When the elbow starts or stops, the robot's forearm is bent sideways at the point where it meets the elbow housing. I want that joint stiffened on both sides, with one part that fits left and right: 120 a year.

From the elbow's axis, the housing's front is 135 mm out. Its wall is 6 mm thick, and its corners are cut at 45°, from 85 mm sideways and 135 forward to 135 sideways and 85 forward. The forearm is a 160 x 120 mm box with 5 mm sides, and runs forward from the housing's front. The elbow's peak torque is 1,150 N m, either way, with the load 880 mm out. Nothing else sits beside the forearm for the first 500 mm.

At the housing's front the peak torque leaves 970 N m. Over the forearm's width that is about 6.3 kN in each side, pushing and pulling on a 6 mm wall. The rib leads part of it round to the housing's cut corner, so the joint is wider than the forearm.

It is a flat 6 mm plate in S235, laser-cut, lying level and welded on two edges. One edge runs 180 mm along the forearm's side, from 140 to 320 mm out. The other lies along the 45° corner for nearly 60 mm. The third side tapers toward the forearm, so stiffness fades out and does not stop at one line.

The narrow end is 6 mm wide and the other end about 8, so that neither melts away under the weld. With no holes or bends, the same plate turned over fits the other side.

The model, in FreeCAD:

```python
"""Forearm rib."""

import FreeCAD as App
import Part
from FreeCAD import Vector

HOUSING = 270
HOUSING_CUT = 50
BEAM_W = 160
ARM_RIB_T = 6
ARM_RIB_END = 320


def outline(points):
    points = [Vector(x, y, 0) for x, y in points]
    return Part.Face(Part.makePolygon(points + points[:1]))


side, corner, t = BEAM_W / 2, HOUSING - HOUSING_CUT, ARM_RIB_T
out = HOUSING / 2 - t
rib = outline([
    (side, side - corner),
    (side, -ARM_RIB_END),
    (side + t, -ARM_RIB_END),
    (out + t, out - corner - t),
    (out, out - corner),
]).extrude(Vector(0, 0, t))

result = rib
Part.show(result)
```
